Closing an 80 x 200 mm beam and carrying a pulley head above its top, this part is needed 400 times a year. Heights are from the beam's underside: the beam has M8 threads at 20 mm and takes 9.9 mm pins at 180 mm, all 20 mm off centre, the pins' 13 x 4.5 mm heads seating 10 mm out from the beam; the head, 80 mm wide, covers 152 to 251 mm and has M6 threads at 219.5 mm (22.5 off centre) and 172 mm (31 off centre), and 6 mm dowels on the centreline at 222.5 and 180.5 mm, standing out 7 mm. A 32 mm belt passes at 233 to 238 mm and 165 to 170 mm, pulling the head toward the beam with up to 5,070 N above and 2,470 N below, and must be threadable with the head on; two rubber bumpers with 10 mm M6 studs sit at 240 mm, 29 off centre.

The head hides the upper beam joint and the beam hides the lower head screws, so the fixings go in from both faces. The plate is 6061-T6, milled from flat bar, 15 x 80 x 251 mm.

Fifteen millimetres leaves 6.5 mm under the sunk M8 heads, 8 mm under the sunk M6 heads and 10 mm under the pins' heads. The strands' net moment about the beam's top edge is 5,070 × 36.5 − 2,470 × 33.5 = 102 N m. Even without the head's help, that is 34 MPa in the uncut 80 x 15 mm section at that edge.

The belt windows are 38 x 8 mm, 3 mm clear at each side. Three of their four mouths are covered in use, and these have 2 mm funnels to catch the end of a belt being pushed through. The dowel holes are reamed to 6.02 mm, a slip fit, so the head can come off.

CAD program (FreeCAD, mm):

```python
"""End plate. Its inner face, which lies against the beam, is on x = 0; the head sits on x = -PLATE_T."""

import math
import FreeCAD as App
import Part
from FreeCAD import Vector

HEIGHT = 251
WIDTH = 80  # of beam, end plates and heads
LEAD = 0.5  # lead-in chamfer of bores and shaft ends
EDGE, CORNER_R = 0.3, 0.5  # break on milled edges, and on an outline's corners
CLEARANCE = {3: 3.4, 4: 4.5, 5: 5.5, 6: 6.6, 8: 9}
COUNTERBORE = {3: 6, 6: 11, 8: 15}
DRILL_ANGLE = 140
BEAM_H = 200
GRID = 40  # pitch of slots and core holes
CORE_Y = GRID / 2
CORE_Z = [GRID / 2 + GRID * k for k in range(BEAM_H // GRID)]
FOOT_SINK = 8.5
ANCHOR_HOLE = 10
ANCHOR_SINK_D, ANCHOR_SINK = 13.5, 5
PLATE_T = 15
HEAD = 99
AXIS_Z = HEIGHT - HEAD / 2
WINDOW_W, WINDOW_H, WINDOW_R, WINDOW_OFF = 38, 8, 3.9, 34  # in the end plate; from the pulley's axis
FUNNEL = 2  # on the windows' covered mouths: it catches the belt's end as it comes out of the head or the duct
HEAD_SCREWS = [(side * y, z) for y, z in ((22.5, 18), (31, -29.5)) for side in (-1, 1)]  # from the pulley's axis
HEAD_SINK = 7
DOWEL_OFF = 21
DOWEL_SLIP, DOWEL_SLIP_DEEP = 6.02, 8  # reamed, in the end plate
BUMPER_Y = 29
BUMPER_Z = 240
SIDES = (-1, 1)
ORIGIN, DOWN = Vector(0, 0, 0), Vector(0, 0, -1)


def facing(x, y, z, normal):
    """The place of a hole's mouth or a screw's seat; its z points out of the metal."""
    return App.Placement(Vector(x, y, z), App.Rotation(Vector(0, 0, 1), normal))


def drilled(d, depth, mouth):
    """What a drill takes out of a blind hole, point included, with a chamfered mouth."""
    point = d / 2 / math.tan(math.radians(DRILL_ANGLE / 2))
    bore = Part.makeCylinder(d / 2, depth, ORIGIN, DOWN)
    tip = Part.makeCone(d / 2, 0, point, Vector(0, 0, -depth), DOWN)
    rim = Part.makeCone(d / 2 + mouth, d / 2, mouth, ORIGIN, DOWN)
    return bore.multiFuse([tip, rim])


def counterbored(d, sink_d, sink):
    """A through hole with a flat seat for a screw's head."""
    bore = Part.makeCylinder(d / 2, PLATE_T, ORIGIN, DOWN)
    return bore.fuse(Part.makeCylinder(sink_d / 2, sink, ORIGIN, DOWN))


def edges_along_x(box):
    """The four edges of a box that run through the plate's thickness."""
    return [e for e in box.Edges if abs(e.Length - PLATE_T) < 1e-6]


def window_edges(shape, x, z):
    """The rim of the window at height z, on the face at x."""
    rim = []
    for e in shape.Edges:
        c = e.CenterOfMass
        if abs(c.x - x) < 1e-4 and abs(c.y) < WINDOW_W / 2 + 1e-3 and abs(c.z - z) < WINDOW_H / 2 + 1e-3:
            rim.append(e)
    return rim


inner, outer = Vector(1, 0, 0), Vector(-1, 0, 0)

plate = Part.makeBox(PLATE_T, WIDTH, HEIGHT, Vector(-PLATE_T, -WIDTH / 2, 0))
plate = plate.makeFillet(CORNER_R, edges_along_x(plate))
plate = plate.makeChamfer(EDGE, [e for e in plate.Edges if e.BoundBox.XLength < 1e-3])

# the two strands of the belt
windows = []
for side in SIDES:
    corner = Vector(-PLATE_T, -WINDOW_W / 2, AXIS_Z + side * WINDOW_OFF - WINDOW_H / 2)
    window = Part.makeBox(PLATE_T, WINDOW_W, WINDOW_H, corner)
    windows.append(window.makeFillet(WINDOW_R, edges_along_x(window)))
plate = plate.cut(windows)

mouths = [(x, AXIS_Z + side * WINDOW_OFF) for x in (-PLATE_T, 0) for side in SIDES]
plate = plate.makeChamfer(FUNNEL, [e for x, z in mouths[:-1] for e in window_edges(plate, x, z)])
plate = plate.makeChamfer(LEAD, window_edges(plate, *mouths[-1]))

head_hole = counterbored(CLEARANCE[6], COUNTERBORE[6], HEAD_SINK)
bumper_hole = Part.makeCylinder(6 / 2, PLATE_T, ORIGIN, DOWN)
foot_hole = counterbored(CLEARANCE[8], COUNTERBORE[8], FOOT_SINK)
anchor_hole = counterbored(ANCHOR_HOLE, ANCHOR_SINK_D, ANCHOR_SINK).fuse(
    Part.makeCone(ANCHOR_SINK_D / 2 + LEAD, ANCHOR_SINK_D / 2, LEAD, ORIGIN, DOWN)
)
dowel_hole = drilled(DOWEL_SLIP, DOWEL_SLIP_DEEP, mouth=LEAD)

holes = [(head_hole, facing(0, y, AXIS_Z + z, inner)) for y, z in HEAD_SCREWS]
for side in SIDES:
    holes += [
        (bumper_hole, facing(0, side * BUMPER_Y, BUMPER_Z, inner)),
        (foot_hole, facing(-PLATE_T, side * CORE_Y, CORE_Z[0], outer)),
        (anchor_hole, facing(-PLATE_T, side * CORE_Y, CORE_Z[-1], outer)),
        (dowel_hole, facing(-PLATE_T, 0, AXIS_Z + side * DOWEL_OFF, outer)),
    ]
plate = plate.cut([hole.transformed(place.toMatrix()) for hole, place in holes])

result = plate.removeSplitter()
Part.show(result)
```
